We need a post that holds two flat body plates of a drone exactly 40 mm apart where no other structure joins them. Each plate is 2.5 mm thick and has a 3.2 mm hole on the post's axis. An M3 x 8 button-head screw comes through each plate from outside.

The tightest place is at the front, where the axis is only 4 mm from the plate's edge; the post should not stick out beyond it. Some posts also carry small plastic holders that slide along them, so the outside must be smooth and of one diameter.

In a hard landing a battery pack can press on one post with about 80 N. Use is outdoors and dry. One aircraft takes six, so we need 1,200 a year.

A plain round post, turned from 6061-T6 bar and anodised, does this in one lathe set-up per end. Its length is the plate gap, 40 mm, and both end faces are square to the axis because they set the plates parallel.

I choose 5 mm diameter. That leaves 1 mm of wall round an M3 thread and stays 1.5 mm inside the plate's front edge. At the thread the section is π/4 x (25 - 9) = 12.6 mm², so 80 N gives only 6 MPa.

The screws reach 8 - 2.5 = 5.5 mm into the post. Each end is threaded 7 mm deep, with the core hole 1.5 mm deeper for the tap, so a screw never bottoms before it clamps. The middle 23 mm stays solid. A 0.2 mm chamfer takes the burr off each end and keeps almost the full face on the plate.

The model, in FreeCAD:

```python
"""Column."""

import FreeCAD as App
import Part
from FreeCAD import Vector

PITCH = {2: 0.4, 2.5: 0.45, 3: 0.5, 4: 0.7}
BAY_H = 40
COLUMN_D, COLUMN_THREAD, COLUMN_CHAMFER = 5, 7, 0.2
UP = Vector(0, 0, 1)
DOWN = Vector(0, 0, -1)


def sink(shape, d, depth, pos, direction):
    """A round hole into the shape from pos."""
    return shape.cut(Part.makeCylinder(d / 2, depth, pos, direction))


def drill_depth(size, thread):
    return round(thread + 3 * PITCH[size], 1)


def tapped(shape, size, thread, pos, direction):
    """A blind thread, with its core hole three pitches deeper."""
    shape = sink(shape, size, thread, pos, direction)
    return sink(shape, size - PITCH[size], drill_depth(size, thread), pos, direction)


column = Part.makeCylinder(COLUMN_D / 2, BAY_H)
rims = [e for e in column.Edges if isinstance(e.Curve, Part.Circle)]
column = column.makeChamfer(COLUMN_CHAMFER, rims)
column = tapped(column, 3, COLUMN_THREAD, Vector(0, 0, BAY_H), DOWN)
column = tapped(column, 3, COLUMN_THREAD, Vector(0, 0, 0), UP)

result = column
Part.show(result)
```
